- Carries a shaker's platform and stops it from spinning, so that every tube traces the same 3 mm circle. Three work together with a drive pin of 1.5 mm throw, and all throws must match.
- Datum: the fixed frame's top face, on the lower bearing's axis.
- Lower bearing: 8 mm bore, 7 mm wide, its top face at the datum.
- Upper bearing: the same size, in the platform, its underside 15 mm above the datum.
- Both have 22 mm outer rings and inner rings 12.5 mm across. Each can be reached from its far side through an 18 mm hole.
- A counterweight sweeps to within 9.5 mm of the axis, from 2 to 12 mm above the datum.
- Load: 10 to 80 N downwards, at up to 1,500 rpm, for 10,000 hours.
- 4,500 a year, three to an instrument.

Equal throws come first, since unequal ones fight each other on every turn. Each crank is turned from 11SMnPb30 bar, with the lower journal on centre and the upper pin in soft jaws bored 1.5 mm off centre.

- **Journals:** 7.98 mm across and 6.8 mm long. They end 0.2 mm inside the 7 mm rings, so a flanged M4 screw clamps the ring and not the journal.
- **Shoulders:** 11 mm across and 1 mm high. They touch only the inner rings and keep the body off the rest of the bearing.
- **Body:** 15 mm across. The offset shoulder reaches 1.5 + 5.5 = 7 mm from the axis, so the 7.5 mm radius just contains it, and 2 mm is left to the counterweight.
- **Cross hole:** 3 mm, at mid-height. A bar in it holds the crank while its screws are tightened.

CAD program (OpenSCAD, mm):

```openscad
// Idler crank.

$fn = 96;

THROW = 1.5;
PLATE_T = 8.5;
PLATE_TOP = 127;
MODULE_T = 4;
POCKET_DEPTH = 0.5;
SINK_H = 28;
BEARING_BORE = 8;
JOURNAL_D = BEARING_BORE - 0.02;
CARRIER_T = 10;
CRANK_D = 15;
SHOULDER_D = 11;
PIN_L = 6.8;
PIN_TAP = 9;
TOMMY_D = 3;
FRAME_TOP = 62;
GAP = MODULE_T - POCKET_DEPTH;
SINK_TOP = PLATE_TOP - PLATE_T - GAP;
CARRIER_Z = SINK_TOP - SINK_H - CARRIER_T;
CRANK_H = CARRIER_Z - FRAME_TOP;
CHAMFER = 0.3;
eps = 0.01;

// Cylinder between two heights.
module rod(d, z0, z1) {
    translate([0, 0, min(z0, z1)])
        cylinder(d = d, h = abs(z1 - z0));
}

// Blind hole from z0 to z1, with the cone of a 118 degree drill beyond.
module drilled(d, z0, z1) {
    tip = z1 + sign(z1 - z0) * d / 2 / tan(59);
    rotate_extrude()
        polygon([[0, z0], [d / 2, z0], [d / 2, z1], [0, tip]]);
}

// Blind thread from z0 to z1, with three pitches of tap drill beyond.
module tapped(d, pitch, z0, z1) {
    rod(d, z0, z1);
    drilled(d - pitch, z0, z1 + sign(z1 - z0) * 3 * pitch);
}

// Bearing journal standing on z = 0, chamfered at its free end.
module journal() {
    r = JOURNAL_D / 2;
    rotate_extrude()
        polygon([
            [0, -eps], [r, -eps], [r, PIN_L - CHAMFER],
            [r - CHAMFER, PIN_L], [0, PIN_L]
        ]);
}

difference() {
    union() {
        mirror([0, 0, 1]) journal();
        rod(SHOULDER_D, 0, 1 + eps);
        rod(CRANK_D, 1, CRANK_H - 1);
        translate([THROW, 0, 0]) {
            rod(SHOULDER_D, CRANK_H - 1 - eps, CRANK_H);
            translate([0, 0, CRANK_H]) journal();
        }
    }
    tapped(4, 0.7, -PIN_L - eps, PIN_TAP - PIN_L);
    translate([THROW, 0, 0])
        tapped(4, 0.7, CRANK_H + PIN_L + eps, CRANK_H + PIN_L - PIN_TAP);
    // a bar in it holds the crank for its screws
    translate([0, 0, CRANK_H / 2])
        rotate([90, 0, 0])
            rod(TOMMY_D, -CRANK_D, CRANK_D);
}
```
